While a layer of cans is slid off its separator sheet, a bar at each side reaches 10 mm under the sheet's edge and a jaw presses the sheet onto it. Taking the bar's top as datum, the next sheet or the pallet may lie only 40 mm lower with its edge in line with the held sheet's, and the bar must not touch it. Behind the bar, a pushing cylinder's plate is fixed by two M8 screws 139.2 apart at 35 down, and two jaw cylinders 340 apart, each with four M5 screws at 35 x 25 centred 43 down, pull the jaw with 141 N each; the stack carries the cans' weight, and 60 bars are needed a year.

The bar has to be under one sheet and clear of the next, whose edge is directly below. A plain bar would strike that edge, since its face passes 10 mm inside it. So the section is an angle: a ledge at the top and a web set back by 15 mm. When the ledge is 10 mm under the sheet, the web stays 5 mm outside everything below.

I saw 500 mm of 25 x 70 flat bar in S235 and mill a rebate 15 deep and 60 high. This leaves a ledge and a web of 10 mm each. The ledge's underside is then 30 mm above the next sheet.

The jaw's 282 N is spread along the ledge and hardly stresses it. The web's 10 mm is there for the threads, two M8 and eight M5, all tapped through from the back. Without them neither the pushing cylinder nor the jaw's two could be bolted to the bar. The M8 are at 69.6 either side of the bar's middle and 35 down, the M5 at 152.5 and 187.5 either side of the middle, 30.5 and 55.5 down. The milled corner also stays straight, which a thin folded angle with this much bolted to it might not.

The part in build123d (millimetres):

```python
"""Sheet gripper.

The bar runs along z from z = 0, with y up. Its top, from which the brief measures, is at y = 35; its back is at x = -12.5.
"""

from collections import defaultdict, namedtuple
from build123d import *

STANDING = (Align.CENTER, Align.CENTER, Align.MIN)
Flat = namedtuple("Flat", "w h length")
ScrewHole = namedtuple("ScrewHole", "at along d depth tapped sunk")
SHEET_GRIPPER = Flat(w=25, h=70, length=500)
GRIPPER_REBATE = (15, 60)  # under the ledge: room for the next sheet, or the pallet, below a layer of short cans
GRIPPER_WEB = SHEET_GRIPPER.w - GRIPPER_REBATE[0]
# Threads for the pushing cylinder's plate and the two jaw cylinders: diameter, distance either side of the bar's middle, depth below its top
THREADS = [(8, 69.6, 35), *[(5, z, down) for z in (152.5, 187.5) for down in (30.5, 55.5)]]


def screw_holes(piece):
    """The clearance and tapped holes of the screw patterns that pass through this piece."""
    for along, d, depth, sunk in sorted({(hole.along, hole.d, hole.depth, hole.sunk) for hole in HOLES[piece]}):
        mouths = sorted(hole.at for hole in HOLES[piece] if (hole.along, hole.d, hole.depth, hole.sunk) == (along, d, depth, sunk))
        with Locations(*[Plane(mouth, z_dir=along).location for mouth in mouths]):
            Cylinder(d / 2, depth, align=STANDING, mode=Mode.SUBTRACT)
            if sunk:
                Cone(sunk / 2, 0, sunk / 2, align=STANDING, mode=Mode.SUBTRACT)


HOLES = defaultdict(set)
HOLES["Sheet gripper"] = {  # tapped through the web from the back
    ScrewHole((-SHEET_GRIPPER.w / 2, SHEET_GRIPPER.h / 2 - down, SHEET_GRIPPER.length / 2 + side * z), (1, 0, 0), d, GRIPPER_WEB, True, 0)
    for d, z, down in THREADS for side in (-1, 1)}

with BuildPart() as piece:
    with BuildSketch():
        Rectangle(SHEET_GRIPPER.w, SHEET_GRIPPER.h)
        with Locations((SHEET_GRIPPER.w / 2, -SHEET_GRIPPER.h / 2)):
            Rectangle(*GRIPPER_REBATE, align=(Align.MAX, Align.MIN), mode=Mode.SUBTRACT)
    extrude(amount=SHEET_GRIPPER.length)
    screw_holes("Sheet gripper")

result = piece.part
```
